Datum: the motor's mounting face, plus rearward. The shaft carries everything that turns in a servo motor, at up to 6000 rpm.

- Output: 12 h6, ending at -30, with a 4 x 4 x 15 key. 196 N radially at -22.5, 78 N axially rearward, 3.05 N m peak.
- Optional seal on a 14 mm diameter, from -7 to -1.5.
- Front bearing: 15 bore, 0.5 to 9.5, fitted from the front.
- Rotor pack: 16 bore, 17.5 to 62.5, from behind. Its tab is 2.4 wide and reaches in to radius 7.3.
- Brake hub: 12 bore, 71 to 79.5, with a 4 x 4 x 8 key; 2.2 N m.
- Brake body: fixed, 13 bore, 83 to 103.5.
- Rear bearing: 10 bore, 104 to 112, from behind.
- Encoder hub: 6 bore, 119.9 to 129.4, set screw at 126.9. It must be adjustable axially.
- 20,000 a year.

Stress hardly matters: at the step behind the 12 mm end, 196 N x 15 mm gives 17 MPa. C45 bar is ample, turned against a centre, with the seats ground between centres. Only the optional seal asks for more: at 6000 rpm its lip runs at 4.4 m/s on the 14 mm diameter, and soft C45 would wear into a groove there. So shafts that get the seal have that diameter induction hardened to 55 HRC before it is ground.

What matters is that each piece reaches its seat without scraping over another. A 19 mm collar between front bearing and rotor is the largest diameter, and everything gets smaller from there toward both ends. The collar stops both the bearing and the rotor pack.

Press seats are 15.01 and 10.01 mm for the bearings, 16.06 for the rotor and 12.03 for the brake hub. Behind the hub the shaft drops to 11.9, so the hub slides freely until its last 9 mm.

The encoder's end is 5.98 mm, a sliding fit, with a flat for the set screw. Its shoulder stands 0.4 mm short of the hub, which leaves room to adjust. Keyways, rotor groove and flat all lie on one side.

The part in build123d (millimetres):

```python
"""Shaft."""

from math import radians, tan
from types import SimpleNamespace as Sizes
from build123d import *

SLIP, BEARING_FIT, HUB_FIT, STACK_FIT = 0.04, 0.01, 0.03, 0.06  # twice the encoder hub's play, then interferences, on the diameter
LEAD_IN, EDGE_BREAK = 0.4, 0.1
FRONT_BEARING = Sizes(bore=15, d=32, w=9, split=20.4, at=0.5)  # 6002, fixed
REAR_BEARING = Sizes(bore=10, d=26, w=8, split=15.1, at=104)  # 6000, floating; it goes in from the encoder's side
WAVE = Sizes(d=25.6, bore=20.6, t=0.4, room=0.8, squeeze=0.8, waves=3)  # 111 N/mm
COLLAR_AT, REAR_SHIM_AT = FRONT_BEARING.at + FRONT_BEARING.w, REAR_BEARING.at + REAR_BEARING.w + WAVE.room
DECK_AT = 116
SHEET_T = 0.5
SHEETS = 84
STACK_AT = 19
STACK_L = SHEETS * SHEET_T
CORE_BORE = 16
CORE_KEY = Sizes(w=2.5, floor=7.2, play=0.1)  # the shaft's groove for the tab of the rotor's sheets
BALANCE = Sizes(d=30, t=1.5, holes=8, hole=2.5, r=11.5)
BRAKE_HUB_AT, BRAKE_HUB_L, BRAKE_HUB_BORE, BRAKE_KEY_L = 71, 8.5, 12, 8
BASE = Sizes(d=48, t=1.5, h=8.2, pilot_h=1.4, screw_r=21, swing=10, gap=14, post_d=5, post_hole=1.9, draft=1)
DETECTOR = Sizes(w=5, h=0.9, gap=0.4)  # set at assembly, so close that the lines cast a sharp shadow; the shaft's end float comes off the gap
ENCODER_BOARD_AT = DECK_AT + BASE.h
CODE_DISC = Sizes(d=33.2, t=1)
CODE_DISC_AT = ENCODER_BOARD_AT - DETECTOR.h - DETECTOR.gap - CODE_DISC.t
CODE_HUB = Sizes(bore=6, flange_d=20, flange_t=2, d=13, l=9.5, screw_z=7, flat=0.5, flat_l=5, screw_l=4, room=0.4)  # room: to the shaft's shoulder, for setting the gap
CODE_HUB_AT = CODE_DISC_AT - CODE_HUB.flange_t
SHAFT_D, TIP_AT, LAND_D, LAND_AT = 12, -30, 14, -7.5
CORE_SEAT_END_AT, TAIL_AT = STACK_AT + STACK_L + BALANCE.t + 1, CODE_HUB_AT + CODE_HUB.l
KEY = 4
KEYWAY_L = 18
KEYWAY_DEPTH = 2.5
KEYWAY_W = KEY - 0.03  # 4 P9, tight on the output key
CENTRE_D = 2.5  # 60 degree centre holes
SHAFT_STEPS = [  # diameter, and the station where it ends
    (SHAFT_D, LAND_AT),
    (LAND_D, 0),  # induction hardened to 55 HRC before grinding, on shafts that get the seal
    (FRONT_BEARING.bore + BEARING_FIT, COLLAR_AT),
    (19, STACK_AT - BALANCE.t),
    (CORE_BORE + STACK_FIT, CORE_SEAT_END_AT),
    (14, BRAKE_HUB_AT),
    (BRAKE_HUB_BORE + HUB_FIT, BRAKE_HUB_AT + BRAKE_HUB_L + 0.5),
    (11.9, REAR_BEARING.at),
    (REAR_BEARING.bore + BEARING_FIT, REAR_SHIM_AT),
    (9.4, CODE_HUB_AT - CODE_HUB.room),
    (CODE_HUB.bore - SLIP / 2, TAIL_AT),
]


def near(vertices, points):
    """The vertex nearest to each point."""
    return [vertices.sort_by_distance(Vector(point))[0] for point in points]


def section(points, rounded=(), radius=0):
    """A half section of (r, z) points to revolve; the points numbered in rounded get a radius."""
    with BuildSketch(Plane.XZ) as sketch:
        Polygon(*points, align=None)
        if rounded:
            fillet(near(sketch.vertices(), [points[k] for k in rounded]), radius)
    return sketch.sketch


def shaft_outline():
    """(r, z) from the tip to the tail, with a lead-in at every step."""
    radii = [0, *[d / 2 for d, _ in SHAFT_STEPS], 0]
    stations = [TIP_AT, *[z for _, z in SHAFT_STEPS]]
    points = []
    for before, after, z in zip(radii, radii[1:], stations):
        edge = LEAD_IN if abs(after - before) > 1.5 * LEAD_IN else abs(after - before)
        edge = EDGE_BREAK if z == REAR_BEARING.at else edge  # leaves the rear bearing a face to stop on
        corner = [(before, z), (after - edge, z), (after, z + edge)] if after > before else [(before, z - edge), (before - edge, z), (after, z)]
        points += dict.fromkeys((round(r, 3), round(station, 3)) for r, station in corner)
    return points[1:-1]


centre = CENTRE_D / 2 / tan(radians(30))
with BuildPart() as shaft:
    revolve(section([(0, TIP_AT + centre), (CENTRE_D / 2, TIP_AT), *shaft_outline(), (CENTRE_D / 2, TAIL_AT), (0, TAIL_AT - centre)]), Axis.Z)
    with BuildSketch(Plane.YZ.offset(SHAFT_D / 2 - KEYWAY_DEPTH)):
        with Locations((0, TIP_AT)):
            SlotOverall(2 * KEYWAY_L, KEYWAY_W, rotation=90)
        with Locations((0, BRAKE_HUB_AT + BRAKE_HUB_L / 2)):
            SlotOverall(BRAKE_KEY_L, KEY, rotation=90)
    extrude(amount=KEY, mode=Mode.SUBTRACT)
    with BuildSketch(Plane.YZ.offset(CORE_KEY.floor)), Locations((0, (STACK_AT + CORE_SEAT_END_AT) / 2)):
        SlotCenterToCenter(CORE_SEAT_END_AT - STACK_AT, CORE_KEY.w, rotation=90)
    extrude(amount=CORE_KEY.w, mode=Mode.SUBTRACT)
    with Locations((CODE_HUB.bore / 2 - CODE_HUB.flat, 0, TAIL_AT)):  # flat for the encoder's set screw
        Box(CODE_HUB.bore, CODE_HUB.bore, CODE_HUB.flat_l, align=(Align.MIN, Align.CENTER, Align.MAX), mode=Mode.SUBTRACT)

result = shaft.part
```
